Needed: 200 hinges a year for the flaps of a small survey drone, each joining a flap 288 mm long to the wing's flat lower skin across a gap of 0.8 mm. The flap swings 5 degrees up and 40 down, its servo can push on it with 41 N when stalled, and air should not leak through the gap. Both faces are painted polycarbonate 0.4 mm thick with bare bond areas, lie flush with each other, and see -5 to 40 °C.

Pins and knuckles would need bosses that 0.4 mm skins can't carry, and would leave the gap open. A fabric strip bonded along the whole flap bends anywhere, spreads the load and seals in one piece.

It is 10 mm wide, so about 4.6 mm is bonded on each side of the gap. If the stalled servo's full 41 N went through one side, the bond would see 41 / (283 × 4.6) = 0.03 MPa. Peel at the ends is the greater risk, so the corners are rounded to 1 mm.

At 0.2 mm thick it bends easily through 45 degrees and stands little out of the lower surface. It is 283 mm long and stops short of the flap's ends, so no loose edge can catch on the wing. A laser cuts it, which also keeps the edges from fraying.

The model, in build123d:

```python
"""Flap hinge."""

from typing import NamedTuple
from build123d import *

class Panel(NamedTuple):
    """A lifting surface: two raked edges that curve in to the tip, and a section with one flat rear face."""

    span: float
    root: float
    chord: float
    sweep: float  # slope of the leading edge
    nose_round: float  # how far it curves back by the tip
    rake: float  # slope of the trailing edge
    tail_round: float  # how far it curves forward by the tip
    crown: float  # height of the cambered side
    bulge: float  # depth of the other side, under the nose
    extra: float  # how much thicker the cambered skin is, inward
    bead: float  # depth of the resin that backs the seam of the leading edge


WING = Panel(900, 0.2, 202, 0.1, 92, 0.085, 87, 0.16, 0.12, 0.1, 4)
FLAP = (WING, 36, 325, 194, 4.5)
TAPE_W = 10
TAPE_T = 0.2
control = FLAP
width = TAPE_W

with BuildPart() as strip:
    with BuildSketch():
        RectangleRounded(width, control[2] - control[1] - 6, 1)
    extrude(amount=TAPE_T / 2, both=True)

result = strip.part
```
